Needed: the fixed axle of a free-turning slitting blade, held at one end only. Distances are from the blade's plane, positive towards the free end.

The aluminium wall that holds it has a recess 50 mm in diameter and 3 mm deep, with its floor at -15.25. Five 4.5 mm holes pass through: one central, four on a 20.5 mm radius, at 45 degrees to the blade's push. Their M4 x 8 screws reach 5.2 mm past the floor. A double-row bearing, 17 mm bore, sits from -5 to 12.5. The hub round it turns; its back face is at -7, with a 35 mm opening. The inner ring is held by a 0.664-32 lock nut, 8.4 mm thick, on a 1.1 mm tab washer whose tongue needs a 3.2 mm slot and reaches in to 6.5 mm from the axis. Nothing may pass 25 mm.

The blade pushes square to the axle with up to 505 N, at up to 650 rpm. Dusty, dry air. 400 pieces yearly.

The bearing's bore sets the diameter; the load hardly matters. At the bearing's shoulder, 5 mm from the blade's plane, the stress is 505 x 5 / (π x 17³ / 32) = 5 MPa.

The joint to the wall deserves more care, because the moment there is 505 x 15.25 = 7.7 Nm. A 49.84 mm flange, 6.75 mm thick, centres in the recess. If only the two far screws pulled, about the flange's edge, each would take 7,700 / (2 x 39.4) = 98 N. The flange stops 1.5 mm short of the turning hub.

I turn it from C45, with the bearing seat at h6. A 23 mm collar backs the inner ring and passes through the hub's opening. Beyond the seat come a thread relief, the 0.664-32 thread to 22 mm, and a milled 3.2 mm slot for the washer's tongue. Nickel plating keeps off rust; the fitted surfaces are masked.

The model, in CadQuery:

```python
"""Axle."""

from math import radians, tan
import cadquery as cq

POINT = tan(radians(31))  # of a 118 degree drill
NUT_THREAD = 16.87  # bearing lock nut N-03: 0.664-32
PITCH = 0.7  # M4

WIDTH = 44.5
HALF = WIDTH / 2
WALL_T = 10
FLANGE_D = 50
FLANGE_SUNK = 3
FLANGE_SCREW_R = 20.5
BEARING_BORE = 17
BEARING_W = 17.5
BOSS_Z = 12.5
HUB_BACK = -7
BEARING_Z = BOSS_Z - BEARING_W
WASHER_T = 1.1
NUT_H = 8.4
KEYWAY_W = 3.2
KEYWAY_R = 6.4
AXLE_BACK, FLANGE_Z, AXLE_END = WALL_T - FLANGE_SUNK - HALF, HUB_BACK - 1.5, BOSS_Z + WASHER_T + NUT_H
AXLE_PROFILE = [
    (0, AXLE_BACK),
    (FLANGE_D / 2 - 0.5, AXLE_BACK),
    (FLANGE_D / 2 - 0.08, AXLE_BACK + 0.5),
    (FLANGE_D / 2 - 0.08, FLANGE_Z),
    (11.5, FLANGE_Z),
    (11.5, BEARING_Z),
    (BEARING_BORE / 2, BEARING_Z),
    (BEARING_BORE / 2, BOSS_Z - 1),
    (7.8, BOSS_Z - 1),
    (7.8, BOSS_Z + 1),
    (NUT_THREAD / 2, BOSS_Z + 1),
    (NUT_THREAD / 2, AXLE_END - 0.7),
    (NUT_THREAD / 2 - 0.7, AXLE_END),
    (0, AXLE_END),
]


def turn(profile):
    """Revolves (radius, height) points about the plane's upright axis."""
    return cq.Workplane("XZ").polyline(profile).close().revolve(360, (0, 0, 0), (0, 1, 0))


axle = turn(AXLE_PROFILE)

# Keyway, open at the threaded end
keyway = (
    cq.Workplane(cq.Plane(origin=(KEYWAY_R, 0, AXLE_END), xDir=(0, 0, 1), normal=(1, 0, 0)))
    .slot2D(2 * (AXLE_END - BOSS_Z) + KEYWAY_W, KEYWAY_W)
    .extrude(BEARING_BORE)
)
axle = axle.cut(keyway)

# M4 holes through the flange rim
rim = (
    cq.Workplane("XY", origin=(0, 0, AXLE_BACK))
    .polarArray(FLANGE_SCREW_R, 0, 360, 4)
    .circle(4 / 2)
    .extrude(FLANGE_Z - AXLE_BACK + 1.4)
)
axle = axle.cut(rim)

# Blind M4 hole in the middle, with its pilot
depth = 8
pilot = depth + 3 * PITCH
core = 3.3 / 2
middle = turn([
    (0, AXLE_BACK),
    (4 / 2, AXLE_BACK),
    (4 / 2, AXLE_BACK + depth),
    (core, AXLE_BACK + depth),
    (core, AXLE_BACK + pilot),
    (0, AXLE_BACK + pilot + core * POINT),
])
axle = axle.cut(middle)

result = axle
```
